A circuit board with a row of magnetic sensors reads a tape on the floor, and needs a case that shields it from grit and knocks without disturbing the tape's field.

The board is 150 × 20 × 1.6, its corners rounded to a radius of 4, with M3 screws at 70 either side of its middle. Its underside must sit 28 mm above the floor. Parts under it need 4 mm of depth, within 63 of the middle; the plug on top needs 12. A metal lid, 176 × 34, closes the case from above, with its underside 42 above the floor and its front edge flush with the case's. It is flat for 28 from that edge, then bends up into a bracket. The board's lead leaves through a grommet in the lid. The lid also carries the case, by M4 screws 82 either side of the middle.

Nothing may hang lower than 15 mm above the floor. The case rides at the front of a moving vehicle, over damp-mopped concrete. 150 a year.

Steel would bend the tape's field, so the case is acetal, which is also tough enough for grit. At 150 a year a mould isn't worth its price, and I mill the trough from plate.

It matches the lid's length at 176, and is 30 wide and 22 high, so its underside runs 20 above the floor. The lid's flat bears on all 4 mm of the front wall and on the inner 2 of the rear wall's 4. Two pockets, both 22 wide, do the rest. The upper one, 152 long, takes the board with 1 mm all round and stops 8 above the underside. The lower one, 130 long, goes on to leave a 3 mm floor. That makes a ledge of 11 at each end for the board's screws, with 5 mm of depth under the board and 12.4 above it.

The end walls are 12 thick, so the lid's M4 holes have 4 mm of plastic on each side. They stop 12 deep. The pockets' corners are 4.5 in radius, for a stout cutter.

The model, in OpenSCAD:

```openscad
// Guide housing. A trough for the guide board; acetal leaves the tape's field undisturbed. z runs up from its underside, 20 above the floor.

$fn = 96;
eps = 0.01;

guide_size = [176, 30, 22];
guide_ledge = 8;
guide_board = [150, 20];
guide_board_screw = 70;
guide_lid_screw = 82;
guide_pockets = [[guide_board[0] + 2, guide_ledge], [2 * guide_board_screw - 10, 3]];  // length, floor
guide_room = guide_board[1] + 2;
guide_corner = 4.5;

module pair(x) {
    for (s = [1, -1])
        translate([s * x, 0, 0])
            children();
}

module flat(long, wide, thick, corner = 2) {
    linear_extrude(thick)
        offset(r = corner)
            square([long - 2 * corner, wide - 2 * corner], center = true);
}

difference() {
    flat(guide_size[0], guide_size[1], guide_size[2], 6);

    for (pocket = guide_pockets)
        translate([0, 0, pocket[1]])
            flat(pocket[0], guide_room, guide_size[2] - pocket[1] + eps, guide_corner);

    pair(guide_board_screw)
        translate([0, 0, -eps])
            cylinder(d = 3, h = guide_ledge + 2 * eps);

    pair(guide_lid_screw)
        translate([0, 0, guide_size[2] - 12])
            cylinder(d = 4, h = 12 + eps);
}
```
